- Supports the suspension pins right beside the dampers' upper eyes. One plate stands on each side of the eyes, at both ends of the vehicle: 480 a year.
- Heights are from the floor, sideways sizes from the vehicle's middle.
- Two 8 mm pins at ±36 mm, height 320. Their other supports are 82 mm apart, with the damper eye halfway.
- Each damper pushes up and inward at 42° to the floor, with 1.94 kN in a 3 g bump. Two plates share it.
- Two 4 mm lengthwise frame plates cross at ±22 mm, slotted from their tops down to height 324.
- A cable bundle runs through at the middle, height 310, and needs 25 mm.
- The deck's underside is at 346.

Without these plates a pin would carry the damper in the middle of an 82 mm span. That is 1,940 × 82 / 4 = 40 N m, or about 790 MPa in an 8 mm pin. With a plate close on each side the pin works mainly in shear, and each hole bears 970 / (8 × 4) = 30 MPa.

So a small flat plate is enough: S235, 4 mm, laser cut, 92 × 27 mm, with 10 mm corners. It reaches 10 mm past each pin's centre.

The cable bundle passes under an arch in the lower edge. A full hole would need a deeper plate. Slots from below end at height 324 and leave 13 mm of metal above them. They hang the plate on the frame plates for welding.

The pin holes are finished after welding, in line with the outer supports, because a pin through four walls forgives little. Laser cut at 8 mm they would leave the reamer nothing to cut, and the slots' play alone lets the plate sit 0.1 mm off to either side. So they are laser cut at 7.5 mm, which leaves 0.25 mm all round, and reamed to 8 mm.

The part in CadQuery (millimetres):

```python
"""Damper plate. Carries the upper pins beside the dampers' eyes; the cable bundle passes under its arch."""

import cadquery as cq

PLATE_T = 4
SLOT_PLAY = 0.2
SPINE_X = 22
SPINE_TOP = 337
PLATE_FOOT = 228
LUG_R = 10
LUG_LAP_Z = 324
DUCT_Z = 310
DUCT_D = 25
PIVOT_X = 36
UPPER_Z = 320
PIN_D = 8
REAM = 0.5  # left on the pin holes' diameter, reamed out in line after welding


def spine_slots(up_to):
    height = up_to - PLATE_FOOT + 1
    return (
        cq.Workplane("XZ")
        .pushPoints([(-SPINE_X, up_to - height / 2), (SPINE_X, up_to - height / 2)])
        .rect(PLATE_T + SLOT_PLAY, height)
        .extrude(PLATE_T)
    )


plate = (
    cq.Workplane("XZ")
    .moveTo(0, (SPINE_TOP + UPPER_Z - LUG_R) / 2)
    .rect(2 * (PIVOT_X + LUG_R), SPINE_TOP - UPPER_Z + LUG_R)
    .extrude(PLATE_T)
    .edges("|Y")
    .fillet(LUG_R)
)
duct = cq.Workplane("XZ").moveTo(0, DUCT_Z).circle(DUCT_D / 2).extrude(PLATE_T)
pins = (
    cq.Workplane("XZ")
    .pushPoints([(-PIVOT_X, UPPER_Z), (PIVOT_X, UPPER_Z)])
    .circle((PIN_D - REAM) / 2)
    .extrude(PLATE_T)
)

result = plate.cut(duct).cut(pins).cut(spine_slots(LUG_LAP_Z))
```
